A gripper jaw is worked by a link that pushes on a rod between the jaw's two side frames to shut it, and pulls to open it. Measured from one frame's inner face, the other stands at 184 mm and the link's middle at 73. The link swings on the rod in a polymer bush of 12 mm bore, between two 12 mm clamp collars, and brings up to 430 N. Both frames have a 5.5 mm hole on the rod's axis. Dust, ammonia and hose water reach the joint, which gets no grease. Twenty rods a year.

The rod is both a beam and a bearing journal. The link's force bends it with 430 x 73 x 111 / 184 = 19 N m, which makes 112 MPa at 12 mm diameter. That suits the bush and stays well within stainless 303. At 10 mm the stress would be 193 MPa, about the yield that annealed bar guarantees.

A painted or rusting surface would wear the dry bush, so I use bright stainless bar and leave it bare. The rod keeps one diameter over its whole length, so bush and collars slide on from an end.

It is faced to 184 mm and tapped M5 at both ends, 12 mm deep, for screws through the frames. The ends have 0.3 mm chamfers to lead the bush on.

The model, in CadQuery:

```python
"""Left drive rod, along z with its middle at the origin; the frames' inner faces lie at its ends, z = -92 and 92."""

import cadquery as cq

PITCH = {3: 0.5, 4: 0.7, 5: 0.8, 6: 1, 8: 1.25, 10: 1.5}
PLATE = 6
FINGER_PITCH = 38
FINGERS = {"right": 5, "left": 6}
DRIVE_ROD_D = 12
ROD_TAP = (5, 12, 16)  # thread, its depth, depth drilled


def span(side):
    """Between the two frames of a jaw."""
    return (FINGERS[side] - 1) * FINGER_PITCH - PLATE


length = span("left")
thread, depth, drilled = ROD_TAP

part = (
    cq.Workplane("XY")
    .circle(DRIVE_ROD_D / 2)
    .extrude(length / 2, both=True)
    .edges("%CIRCLE")
    .chamfer(0.3)
)
for end in ("<Z", ">Z"):
    part = part.faces(end).workplane().hole(thread, depth)
    part = part.faces(end).workplane().hole(round(thread - PITCH[thread], 1), drilled)

result = part
```
